Rear closure for a three-pole DC plug, 24,000 a year. Datum: the flat back of the plug's body, with y pointing back toward the wires, in mm.

- The plug's body has a flange 66 x 33 with corners of 4 and a 3.4 hole 28 either side of centre; screws pass through both pieces.
- Three spring contacts at a pitch of 15 end 0.1 in front of the datum. Mating pushes each one back with about 10 N.
- A wire is soldered into each contact beforehand. The thickest is 4.7 over its insulation.
- On the cord version, a housing with a cavity 42 x 29 closes over this piece, against its flange.
- In the battery cartridge there is about 12 behind the datum before the wires have to turn.
- 138 V between neighbouring wires; no bare metal may be left open to touch. Flame class V0.

The contacts are loaded from behind, so whatever shuts them in must also take the mating force. A flat plate does that: its front face lies 0.1 mm behind the contacts and stops them almost at once. The plate is 2 mm thick and copies the flange's 66 x 33 mm outline and screw holes, so the screws that mount the plug also clamp it.

Each wire leaves through a 5 mm hole, 0.15 mm a side over the thickest insulation. A sleeve carries each hole 3 mm further back, so the insulation is covered for 5 mm and the soldered joint stays out of reach. The sleeves are 8.4 mm across at the root and fit inside the cord housing's cavity.

It has to be threaded onto the wires before soldering, which the bench must remember.

The part is moulded in V0 polycarbonate, the parting line at the flat front. Outline, sleeves and wire holes all have 1 degree of draft in one direction, so the mould needs no slides.

The model, in FreeCAD:

```python
"""Plug hood. It shuts the contacts in and backs them against the mating force; each wire leaves through a sleeve.
y = 0 is the flat back of the plug's body, but y points the other way than in the brief: the wires leave toward -y."""

import math

import FreeCAD as App
import Part
from FreeCAD import Vector

BOTH = (1, -1)
POLES = (-15, 0, 15)
WIRE_D = 4.7
SHELL_WALL = 2
PLUG_FLANGE = (66, 33, 2.5)
PLUG_SCREW_X = 28
SLEEVE_L = 3
CLEAR_M3 = 3.4

DRAFT = math.tan(math.radians(1))
OUT = Vector(0, -1, 0)


def flange_outline(y, inset):
    x = PLUG_FLANGE[0] / 2 - inset
    z = PLUG_FLANGE[1] / 2 - inset
    r = 4 - inset
    m = r * (1 - math.sqrt(0.5))
    curves = [
        Part.LineSegment(Vector(-x + r, y, -z), Vector(x - r, y, -z)),
        Part.Arc(Vector(x - r, y, -z), Vector(x - m, y, -z + m), Vector(x, y, -z + r)),
        Part.LineSegment(Vector(x, y, -z + r), Vector(x, y, z - r)),
        Part.Arc(Vector(x, y, z - r), Vector(x - m, y, z - m), Vector(x - r, y, z)),
        Part.LineSegment(Vector(x - r, y, z), Vector(-x + r, y, z)),
        Part.Arc(Vector(-x + r, y, z), Vector(-x + m, y, z - m), Vector(-x, y, z - r)),
        Part.LineSegment(Vector(-x, y, z - r), Vector(-x, y, -z + r)),
        Part.Arc(Vector(-x, y, -z + r), Vector(-x + m, y, -z + m), Vector(-x + r, y, -z)),
    ]
    return Part.Wire([c.toShape() for c in curves])


def hood_flange():
    back = flange_outline(0, 0)
    front = flange_outline(-SHELL_WALL, SHELL_WALL * DRAFT)
    return Part.makeLoft([back, front], True, True)


length = SHELL_WALL + SLEEVE_L
poles = [Vector(x, 0, 0) for x in POLES]
sleeves = [Part.makeCone(4.2, 4.2 - length * DRAFT, length, p, OUT) for p in poles]
wire_r = WIRE_D / 2 + 0.15
wires = [Part.makeCone(wire_r, wire_r + length * DRAFT, length, p, OUT) for p in poles]
screws = [
    Part.makeCylinder(CLEAR_M3 / 2, 2 * length, Vector(s * PLUG_SCREW_X, length, 0), OUT)
    for s in BOTH
]

hood = hood_flange().multiFuse(sleeves).removeSplitter().cut(wires + screws)

result = hood
Part.show(result)
```
